A drain outlet passes through a boat's hull from outside, and this part clamps it from inside. The hull is 2 to 25 mm thick, and the joint is bedded on sealant.

The outlet's outer flange is 74 mm in diameter. From that flange's inner face, its shank is plain for 4 mm, then threaded G1-1/4 (41.9 mm major, 11 threads per inch) up to 54 mm. Beyond the thread sits a 38 mm collar, over which your part must pass. A hose connector's hooks reach back to 64 mm, so stay short of them on the thickest hull.

It is tightened with a large spanner in a wet bilge, and must spread its force over about as much hull as the outer flange. Threads are cut after moulding in our shop. Yearly need: 5,000.

The clamp force has to stay on for years, so I choose glass-filled nylon, moulded with a cored hole and then bored and threaded. The thread's 39.2 mm tapping bore passes over the 38 mm collar.

A 75 mm flange matches the outlet's own, so the hull is gripped between nearly equal rims. Above it is a hexagon, 55 mm across flats. The whole nut is 18 mm high: on a 25 mm hull it ends at 43 mm, still on the thread and 21 mm short of the connector's hooks.

On a 2 mm hull, the shank's plain part would stop a nut threaded to its face. The first 4 mm are therefore opened to 42.6 mm. The remaining 14 mm give six turns.

Solid, the part would be a thick lump that sinks and warps as it cools. The underside is cored out, leaving a threaded sleeve about 3 mm thick, tied to the hexagon by six ribs.

CAD program (CadQuery, mm):

```python
"""Hull nut; z = 0 is its face on the inside of the hull, and z points inboard, towards the hose."""

from math import cos, radians, sin, tan
import cadquery as cq

DRAFT, CORE_DRAFT = 1, 0.6
HULL_D = 41.9
RIB_T = 2.4
HULL_FLANGE = 74
HULL_NUT_AF, HULL_NUT_H, HULL_NUT_LEAD = 55, 18, 4


def revolved(*profile):
    """Revolves a profile of (diameter, height) points about z."""
    points = [(d / 2, z) for d, z in profile]
    return cq.Workplane("XZ").polyline(points).close().revolve(360, (0, 0, 0), (0, 1, 0))


def peg(d, z0, z1, taper=CORE_DRAFT):
    """A boss or bore that narrows by its draft from z0 to z1."""
    return revolved((0, z0), (d, z0), (d - 2 * abs(z1 - z0) * tan(radians(taper)), z1), (0, z1))


inner, outer, top = HULL_NUT_AF - 7.4, HULL_NUT_AF - 3.6, HULL_NUT_H - 4

# flange, with its upper rim rounded
rim_radius = 2.5
foot = cq.Vector((HULL_FLANGE + 1) / 2, 0, 0)
rim = cq.Vector((HULL_FLANGE + 0.7) / 2, 6.5, 0)
crown = cq.Vector(0, 7, 0)
down, inward = (foot - rim).normalized(), (crown - rim).normalized()
setback = rim_radius / tan(down.getAngle(inward) / 2)
arc_start, arc_end = rim + down * setback, rim + inward * setback
flange = (
    cq.Workplane("XZ")
    .moveTo(0, 0)
    .lineTo(foot.x, foot.y)
    .lineTo(arc_start.x, arc_start.y)
    .tangentArcPoint((arc_end.x, arc_end.y), relative=False)
    .lineTo(crown.x, crown.y)
    .close()
    .revolve(360, (0, 0, 0), (0, 1, 0))
)

corner = HULL_NUT_AF / 2 / cos(radians(30))
flats = (
    cq.Workplane("XY", origin=(0, 0, 5))
    .polyline([(corner * cos(radians(a)), corner * sin(radians(a))) for a in range(0, 360, 60)])
    .close()
    .extrude(HULL_NUT_H - 5, taper=DRAFT)
)

# cored and ribbed underside
core = revolved(
    (inner, 0), (69, 0), (68, 3.2), (outer + 0.4, 3.6), (outer, top), (inner + 0.4, top)
)
ribs = (
    cq.Workplane(cq.Plane(origin=(0, 0, top), xDir=(1, 0, 0), normal=(0, 0, -1)))
    .polarArray((inner + outer) / 4, 30, 360, 6)
    .rect(4.4, RIB_T)
    .extrude(top, taper=DRAFT)
)

bore = cq.Workplane("XY").circle(HULL_D / 2).extrude(HULL_NUT_H + 1, both=True)  # G1-1/4
lead = peg(HULL_D + 0.7, 0, HULL_NUT_LEAD)

result = flange.union(flats).cut(core).union(ribs).cut(bore).cut(lead)
```
